- Floor and side walls of a diesel tank that lies in a generator's skid; 300 a year.
- The engine burns 34 litres an hour and must run ten hours. The suction pipe ends 24 mm above the tank's floor, and 5% stays free for expansion.
- The skid's rails are 900 mm apart, and the tank is lowered in between them. It rests on bearers 30 mm above the floor. Bolt ends hang down to 304 mm above the floor.
- Lengthwise 2,420 mm is free, including a 55 mm foot at each end of the tank.
- End plates stand between the walls, and a 2.66 mm top sheet lies on their edges.
- Baffles stand on the tank's floor at 540, 1,080 and 1,620 mm from the front end.
- No leak is allowed, as there is no second skin. The set may be lifted full.

Ten hours need 340 litres above the suction pipe's end. I make the shell 2,150 mm long and 876 mm wide, with walls of 257.3 mm, so that the top sheet brings the tank to 260 mm. It then holds about 475 litres. Some 45 lie below the suction pipe and 5% stays empty, which leaves about 405, or 12 hours.

The width leaves 12 mm to each rail for lowering the tank in. Its top lies 14 mm under the lowest bolt end.

Floor and both walls are one sheet of S235, laser cut and bent twice, with inside radii of 3 mm. The two long lower edges, always under fuel, therefore have no seam that could leak.

The sheet is 2.66 mm. Fuel 0.26 m deep presses with 0.0021 N/mm². A strip of floor held by baffles 540 mm apart sees 0.0021 x 540² / (2 x 2.66²) = 43 MPa. The shell is powder coated once the tank is welded.

The model, in CadQuery:

```python
"""Tank shell."""

import cadquery as cq

BEND_R = 3  # inside bend radius
TANK_L = 2150
TANK_W = 876
TANK_H = 260
TANK_T = 2.66

outside = (
    cq.Workplane("XY")
    .box(TANK_L, TANK_W, TANK_H - TANK_T, centered=(False, True, False))
    .edges("|X and <Z")
    .fillet(BEND_R + TANK_T)
)
inside = (
    cq.Workplane("XY", origin=(0, 0, TANK_T))
    .box(TANK_L, TANK_W - 2 * TANK_T, TANK_H - 2 * TANK_T, centered=(False, True, False))
    .edges("|X and <Z")
    .fillet(BEND_R)
)

result = outside.cut(inside)
```
